- Long member of the flat wire lid on a rabbit run, one at the front and one at the rear.
- Lengths are from one end of the run, widths from the lid's outer edge.
- It lies on a frame 880 mm long and 18 mm thick, flush with the outer edge, and is screwed down to it.
- Three crossbars, 30 mm wide and 18 mm thick, meet its inner edge at 0 to 30, 425 to 455 and 850 to 880 mm. Their tenons are 8 mm thick and 9.5 mm long. They are 25 mm wide at the ends, from the rail's ends inward, and 20 mm wide at the middle.
- The lid's wire is stapled underneath, inside the frame. Its edge lies 21 mm from the datum edge.
- A hand leaning on the middle bar brings 50 N to each rail.
- Open to rain from above; 10,000 a year.

The frame below takes up the first 18 mm of the underside, and the wire must be stapled beside it. A rail 30 mm wide leaves 12 mm inside the frame, and the wire laps 9 mm of that. The frame carries the rail along its whole length, so 18 mm of spruce is ample and matches the crossbars.

There are three mortises in the inner edge, each 10 mm deep. The end ones run out at the rail's ends; the middle one has both round ends hidden under its bar. One countersunk hole through the width at each bar takes a 45 mm screw, which draws the joint tight.

Two more countersunk holes go down through the face, 95 mm from each end. They lie 9 mm from the outer edge, over the middle of the frame below, so a 35 mm screw bites 17 mm into it.

CAD program (OpenSCAD, mm):

```openscad
// Lid rail.

$fn = 96;

BAR_W = 30;
BAR_T = 18;
TENON_T = 8;  // thickness of the crossbars' glued stub tenons
FIT = 0.2;    // their play in the mortises
SLOT_W = TENON_T + FIT;
SET_IN = 5;  // edge shoulder of a tenon, which covers the mortise's round end
DEEP = 10;
RUN_L = 880;
END_PLAY = 0.5;
SCREW_D = 3.5;  // frame and panel screws
CLEARANCE_DRILL = 3.8;
LID_SCREWS = [95, RUN_L - 95];
LID_RAILS = [
    [0, BAR_W],
    [(RUN_L - BAR_W) / 2, (RUN_L + BAR_W) / 2],
    [RUN_L - BAR_W, RUN_L]
];
eps = 0.01;

// Screw hole down from z = 0, with a 90 degree countersink.
module countersink(depth) {
    translate([0, 0, -depth - eps])
        cylinder(d = CLEARANCE_DRILL, h = depth + 2 * eps);
    translate([0, 0, -SCREW_D])
        cylinder(r1 = 0, r2 = SCREW_D + eps, h = SCREW_D + eps);
}

// Round-ended mortise in the edge at y.
module slot(y, start, end, deep = DEEP) {
    translate([0, y + eps, 0])
        rotate([90, 0, 0])
            linear_extrude(deep + eps)
                hull()
                    for (x = [start, end])
                        translate([x, 0])
                            circle(d = SLOT_W);
}

// They end under the shoulders of the rails in these spans, and run out at the bar's ends.
module mortises(length, spans) {
    short = SET_IN + END_PLAY;
    for (span = spans)
        slot(BAR_W,
             span[0] > 0 ? span[0] + short : 0,
             span[1] < length ? span[1] - short : length);
}

// A mortise and a screw hole for each rail.
module stile(length, rails) {
    difference() {
        translate([0, 0, -BAR_T / 2])
            cube([length, BAR_W, BAR_T]);
        mortises(length, rails);
        for (span = rails)
            translate([(span[0] + span[1]) / 2, 0, 0])
                rotate([90, 0, 0])
                    countersink(BAR_W);
    }
}

difference() {
    stile(RUN_L, LID_RAILS);
    for (x = LID_SCREWS)
        translate([x, BAR_T / 2, BAR_T / 2])
            countersink(BAR_T);
}
```
